A rocking axle beam is centred by two upright coil springs, and each needs a seat on top of the beam. The beam is a 60 mm square steel tube with 6 mm corner radii, and the spring stands on its middle line. The spring is 58 mm outside, of 7 mm wire, with closed ends. It presses with 460 N at rest and 790 N at full rock, when the beam tilts 5°. During assembly it stands on the seat unloaded and must not fall off. Mud and wet concrete reach the place. The yearly need is 240.

A spring under load stays put by itself, but this one also has to stand free during assembly, so the seat needs a spigot. The spring's bore is 58 − 2 × 7 = 44 mm. A 42 mm spigot leaves 1 mm all round, and at 12 mm high it reaches past the closed end coil. A 2 mm chamfer leads the spring on.

The base is a 58 mm disc, 4 mm thick, so the whole end coil has a flat face under it. It fits on the 60 mm beam, and where it overhangs the tube's rounded corners there is a groove for the weld.

The part is round and plain, so it is turned from S235 bar, which welds readily to the beam. It is coated with the finished axle.

The part in CadQuery (millimetres):

```python
"""Spring seat."""

import cadquery as cq

SPRING_OD = 58
SPRING_WIRE = 7
SEAT_T = 4

spigot = SPRING_OD / 2 - SPRING_WIRE - 1

result = (
    cq.Workplane("XY")
    .circle(SPRING_OD / 2)
    .extrude(SEAT_T)
    .faces(">Z")
    .edges()
    .chamfer(0.5)
    .faces(">Z")
    .workplane()
    .circle(spigot)
    .extrude(12)
    .faces(">Z")
    .edges()
    .chamfer(2)
)
```
